Two level struts cross under a drone and tie its two landing hoops together, so that a sideways touchdown loads both. One spans 864 mm between the axes of its legs, the other 875 mm, and their own axes pass 18 mm apart in height. The legs are 28 mm thick. Clamps made to suit the strut hold it as far as 84 mm from each leg's axis. The worst touchdown presses each strut endwise with 320 N. They live in wet grass and spray. 2,000 are needed a year, and one spare should fit both places.

A long strut in compression fails by buckling, so stiffness sets its section. A 16 × 1 mm aluminium tube has a second moment of area of 1,331 mm⁴. Over 875 mm with pinned ends it buckles at π² × 69,000 × 1,331 / 875² = 1.18 kN, 3.7 times the load. A 12 × 1 mm tube would save some 28 g, but buckle at 0.47 kN, too close for a part that also gets kicked.

At 16 mm across, the two struts pass each other with 2 mm to spare.

Both are cut to 820 mm. The ends then stand 22 or 27 mm from the legs' axes, clear of the 14 mm leg radius and well inside the clamps. Sawing is the only shaping: there are no holes or flattened ends to weaken the tube. The 6061-T6 is anodised against wet grass and spray.

The part in CadQuery (millimetres):

```python
"""Brace."""

import math
import cadquery as cq

FRAME_Z = 660
FRAME_H = 65
FRAME_SIDE = 207
FRAME_LOW = FRAME_Z - FRAME_H / 2
LEG_X = 236
LEG_LEAN = 6.2
LEG_SPLAY = 16
BRACE_D = 16
BRACE_WALL = 1
BRACE_Z = 217


def sin(a):
    return math.sin(math.radians(a))


def cos(a):
    return math.cos(math.radians(a))


def tan(a):
    return math.tan(math.radians(a))


# The upper of the two crossing braces spans the shorter diagonal between legs.
drop = FRAME_LOW - (BRACE_Z + BRACE_D / 2 + 1)
down = drop / cos(LEG_LEAN) / cos(LEG_SPLAY)
leg_x = LEG_X + down * sin(LEG_SPLAY)
leg_y = FRAME_SIDE + drop * tan(LEG_LEAN)
BRACE_L = round(2 * math.hypot(leg_x, leg_y)) - 44

brace = (
    cq.Workplane("YZ", origin=(-BRACE_L / 2, 0, 0))
    .circle(BRACE_D / 2)
    .circle(BRACE_D / 2 - BRACE_WALL)
    .extrude(BRACE_L)
)

result = brace
```
